- Job: one of two identical walls that enclose the battery of a mobile base, tie its axle to the frame and carry the deck.
- Datum: x along the wall from its middle, y outward from the base's centre, z up from the ground.
- Battery side: nothing inside y = 85. A battery guide is held by M4 screws at z = 85, x = -165, -55 and 55; on the opposite wall the row is mirrored.
- Frame floor: 4 mm sheet, top at z = 50.
- Deck: underside at z = 246. On one of the two walls, M4 payload screws come down at x = ±91, y = 101, with 200 N each.
- Electronics tray: M4 screws at x = ±100, z = 199.
- Axle carrier: 150 wide, against the outer face. Stiffeners at x = ±77 run up that face.
- Load from the axle: 504 N m and 4,800 N upward, as a shock.
- Cables cross between tray and deck, at z = 210 to 228. The tray's sides stand behind the wall up to z = 206.
- Room: x within ±220. Indoors. 800 a year.

The wall has to be flat on the battery side and strong where the axle pulls, so I make it a bent angle of 4 mm S355, laser cut, 430 long.

- The top flange turns outward by 27. It carries the deck, stiffens the upper edge and brings the payload screws outside the battery's space. Their clinch nuts sit at y = 101, clear of the bend.
- Two tabs, 30 long, at x = ±120 drop into slots in the floor. They place the wall for welding without a fixture for its position.
- The stiffeners reach from floor to flange, so the 504 N m goes into those edges and doesn't bend the sheet between them.
- Three windows of 90 x 22, centred at z = 219, let the cables through above the tray screws.
- A fourth tapped hole at x = 165 makes the guide's row symmetrical, so one part serves both sides.

The frame is painted after welding.

The part in FreeCAD (millimetres):

```python
"""Bulkhead."""

import math
import FreeCAD as App
import Part
from FreeCAD import Vector

HEIGHT = 250
SIDES = (1, -1)
DECK_T = 4
DECK_Z = HEIGHT - DECK_T
FRAME_SCREW_X = 91
FLANGE_SCREW_Y = 101
SKIRT_Z = 50
SHEET_T = 4
FLOOR_Z = SKIRT_Z - SHEET_T
BAY_W, BAY_L, BULKHEAD_FLANGE = 170, 430, 27
TAB_X = 120
TAB_L = 30
TRAY_Z = 188
TRAY_SCREW_X = 100
TRAY_SCREW_Z = TRAY_Z + 11
WINDOW_W, WINDOW_H, WINDOW_X, WINDOW_Z = 90, 22, 155, 219
SLIDE_PITCH = 110
WALL_SLIDE_Z = 85
CLEAR = {2.5: 2.9, 3: 3.4, 4: 4.5, 5: 5.5, 6: 6.6}
CLINCH = {4: (5.4, 7.9, 2), 6: (8.7, 11, 4)}  # shank, body, height


def holes(points, d, depth, direction):
    return [Part.makeCylinder(d / 2, depth, Vector(*point), direction) for point in points]


def block(x0, x1, y0, y1, z0, z1):
    return Part.makeBox(x1 - x0, y1 - y0, z1 - z0, Vector(x0, y0, z0))


BULKHEAD_Y = BAY_W / 2 + SHEET_T
SLIDE_SCREWS = [(k - 1.5) * SLIDE_PITCH for k in range(3)]
WALL_HOLES = [(x, WALL_SLIDE_Z) for x in (*SLIDE_SCREWS, -SLIDE_SCREWS[0])]  # one bulkhead serves both sides
WINDOWS = [(k * WINDOW_X, WINDOW_Z) for k in (-1, 0, 1)]


def angle_section(x, y, z, leg_y, leg_z, t):
    """A bent angle with its outer corner at (y, z); one leg runs along +Y, the other down."""
    cy, cz = y + 2 * t, z - 2 * t  # centre of the bend

    def bend(r):
        s = r * math.sqrt(0.5)
        return Part.Arc(Vector(x, cy - r, cz), Vector(x, cy - s, cz + s), Vector(x, cy, cz + r)).toShape()

    outer = bend(2 * t)
    inner = bend(t)
    top = Part.makePolygon([
        Vector(x, cy, z),
        Vector(x, y + leg_y, z),
        Vector(x, y + leg_y, z - t),
        Vector(x, cy, z - t),
    ])
    bottom = Part.makePolygon([
        Vector(x, y + t, cz),
        Vector(x, y + t, z - leg_z),
        Vector(x, y, z - leg_z),
        Vector(x, y, cz),
    ])
    return Part.Face(Part.Wire([outer, *top.Edges, inner, *bottom.Edges]))


def window(x, z):
    opening = block(x - WINDOW_W / 2, x + WINDOW_W / 2, BAY_W / 2, BULKHEAD_Y, z - WINDOW_H / 2, z + WINDOW_H / 2)
    corners = [e for e in opening.Edges if e.BoundBox.YLength > SHEET_T / 2]
    return opening.makeFillet(8, corners)


def make_bulkhead():
    """One wall of the battery bay; the deck lies on its flange."""
    section = angle_section(-BAY_L / 2, BAY_W / 2, DECK_Z, BULKHEAD_FLANGE, DECK_Z - SKIRT_Z, SHEET_T)
    wall = section.extrude(Vector(BAY_L, 0, 0))
    tabs = [
        block(side * TAB_X - TAB_L / 2, side * TAB_X + TAB_L / 2, BAY_W / 2, BULKHEAD_Y, FLOOR_Z + 0.5, SKIRT_Z)
        for side in SIDES
    ]
    wall = wall.multiFuse(tabs).removeSplitter()

    cuts = [window(x, z) for x, z in WINDOWS]
    back, down = Vector(0, -1, 0), Vector(0, 0, -1)
    cuts += holes([(x, BULKHEAD_Y, z) for x, z in WALL_HOLES], 4, SHEET_T, back)
    cuts += holes([(side * TRAY_SCREW_X, BULKHEAD_Y, TRAY_SCREW_Z) for side in SIDES], CLEAR[4], SHEET_T, back)
    cuts += holes([(side * FRAME_SCREW_X, FLANGE_SCREW_Y, DECK_Z) for side in SIDES], CLINCH[4][0], SHEET_T, down)
    return wall.cut(cuts)


result = make_bulkhead()
Part.show(result)
```
